This part turns a screw's axial pull into the radial motion of three gripper jaws, 120° apart.

Heights are from the front of the guide below it, where the part rests when closed. The guide's bore is 9 mm, runs 10.4 mm down, and loses 0.025 mm to its coat. The screw's M4 end comes up to 4 mm below the datum; a lock nut 2 mm thick follows. The part travels 3.9 mm up and then meets a flat cover 11.6 mm above the datum.

Around it the body has an 11 mm throat with three lanes, 6 mm wide, reaching 10.9 mm from the axis with 2.2 mm corner radii. These must stop it turning against 0.2 N m.

Each jaw's underside is 5.6 mm up. Its T-groove is 6.2 wide and 1.6 thick, with a neck 3.4 wide toward the axis, and leans inward at 40° to the axis. Its inner face is 7.23 mm from the axis at the underside. The jaw's foot, 9.8 wide, starts 3.2 mm out; that end is chamfered 0.5 mm all round, so its underside starts at 3.7 mm.

Thrust: 340 N either way. Greased steel jaws. 2,000 yearly.

The travel and the cover fix the height at 11.6 - 3.9 = 7.7 mm. Three arms 5.8 mm wide reach 10 mm from the axis and run in the 6 mm lanes, which takes the screw's torque.

Each arm ends in a T-rib at 40°, 1.5 mm thick on a 3 mm web. Undercuts 3 mm deep beside the web make room for the jaw's foot. The closed position is the worst, as only 2.1 mm of rib height is then inside the jaw. Each rib takes 113 N along the axis, so at most 113 / sin 40° = 176 N square to the ramp. On two lips of 1.2 by 2.7 mm that is 27 MPa, modest for hardened steel.

The stem is 8.94 mm in diameter and 10 mm long, tapped M4 from below so that the screw enters 6 mm and the nut locks against its end.

I use 420 stainless, which hardens through. The stem is turned and ground; arms and ribs are milled, each rib on a tilted indexer.

The part in build123d (millimetres):

```python
"""Wedge."""

import math
from build123d import *

LEAD_IN = 0.3
EDGE = 0.2
JAWS = 3
JAW_ANGLES = [360 / JAWS * k for k in range(JAWS)]
M4 = 4
M4_DRILL = 3.3
DRILL_POINT = 140
FLANGE_T = 7
BODY_L = 24.5
TEE_H = 4.5
TEE_LIP = 3
TEE_FLOOR = BODY_L - TEE_LIP - TEE_H
COVER_T = 1.5  # it is the open stop, and bears the full thrust
STROKE = 3  # rated, of each jaw: 6 on the diameter
SLIDE_PLAY = 0.06  # the body's coat takes 0.02 of it; slots and ramps are greased
RAMP = 40  # to the axis
RAMP_R = 7.3  # where a rib's inner face meets the underside of its closed jaw
RIB_W, RIB_T, RIB_WEB, RIB_UNDERCUT = 5.8, 1.5, 3, 3
OVERRUN = 0.3  # the wedge runs this much further before the open stop, so that the play of ramps and slots doesn't come off the stroke
RAMP_RATIO = math.tan(math.radians(RAMP))
TRAVEL = STROKE / RAMP_RATIO + OVERRUN
WEDGE_D, WEDGE_H, WEDGE_CORE_D = 20, 7.7, 9.4
ARM_ROOT, ARM_BLEND = 2.2, 1
STEM_D, STEM_L = 9, 10
STEM_PLAY = 0.06  # the guide bore's hard coat takes 0.025 of it
STEM_RELIEF_D, STEM_RELIEF_L = 8.4, 1.1
STEM_TAP, STEM_DRILL = 7.2, 8.5
FACE_Z = FLANGE_T + BODY_L
JAW_Z = FLANGE_T + TEE_FLOOR + SLIDE_PLAY / 2
WEDGE_Z = FACE_Z - COVER_T - TRAVEL - WEDGE_H
OUTWARD = (Align.MIN, Align.CENTER)


def tan(degrees):
    return math.tan(math.radians(degrees))


def polar(r, degrees):
    return r * math.cos(math.radians(degrees)), r * math.sin(math.radians(degrees))


def section(points):
    """Half a section, as (radius, height), to revolve about Z."""
    with BuildSketch(Plane.XZ) as half:
        Polygon(*points, align=None)
    return half.sketch


def blind_hole(d, drill, depth, drill_depth):
    """A tapped or reamed hole under z = 0."""
    with BuildPart() as hole:
        revolve(section([(0, 0), (d / 2, 0), (d / 2, -depth), (drill / 2, -depth), (drill / 2, -drill_depth),
                         (0, -drill_depth - drill / 2 / tan(DRILL_POINT / 2))]), Axis.Z)
    return hole.part


def ramp_plane(foot):
    """Square to the ramps: x across the jaw, y outward from the rib's inner face. foot: the height of the jaw's underside."""
    out, back = polar(1, 90 - RAMP)
    return Plane(origin=(RAMP_R, 0, foot), x_dir=(0, 1, 0), z_dir=(out, 0, -back))


def wedge_outline():
    with BuildSketch() as star:
        Circle(WEDGE_CORE_D / 2)
        with PolarLocations(0, JAWS):
            Rectangle(WEDGE_D, RIB_W, align=OUTWARD)
        fillet(star.vertices().filter_by(lambda v: math.hypot(v.X, v.Y) < WEDGE_CORE_D), ARM_ROOT)
        Circle(WEDGE_D / 2, mode=Mode.INTERSECT)
        fillet(star.vertices().filter_by(lambda v: math.hypot(v.X, v.Y) > WEDGE_D / 2 - EDGE and abs(v.Y) > EDGE), ARM_BLEND)
    return star.sketch


stem = (STEM_D - STEM_PLAY) / 2
with BuildPart() as wedge:
    extrude(wedge_outline(), WEDGE_H)
    revolve(section([(0, 0), (STEM_RELIEF_D / 2, 0), (STEM_RELIEF_D / 2, -STEM_RELIEF_L), (stem, -STEM_RELIEF_L),
                     (stem, LEAD_IN - STEM_L), (stem - LEAD_IN, -STEM_L), (0, -STEM_L)]), Axis.Z)
    with Locations(Location((0, 0, -STEM_L), (180, 0, 0))):
        add(blind_hole(M4, M4_DRILL, STEM_TAP, STEM_DRILL), mode=Mode.SUBTRACT)
    for angle in JAW_ANGLES:
        with BuildSketch(Plane(Rot(0, 0, angle) * ramp_plane(JAW_Z - WEDGE_Z).location)):  # the rib's outer face, and the undercuts beside its web
            with Locations((0, RIB_T)):
                Rectangle(WEDGE_D, WEDGE_H, align=(Align.CENTER, Align.MIN))
            Rectangle(WEDGE_D, RIB_UNDERCUT, align=(Align.CENTER, Align.MAX))
            Rectangle(RIB_WEB, RIB_UNDERCUT, align=(Align.CENTER, Align.MAX), mode=Mode.SUBTRACT)
        extrude(amount=WEDGE_D, both=True, mode=Mode.SUBTRACT)

result = wedge.part
```
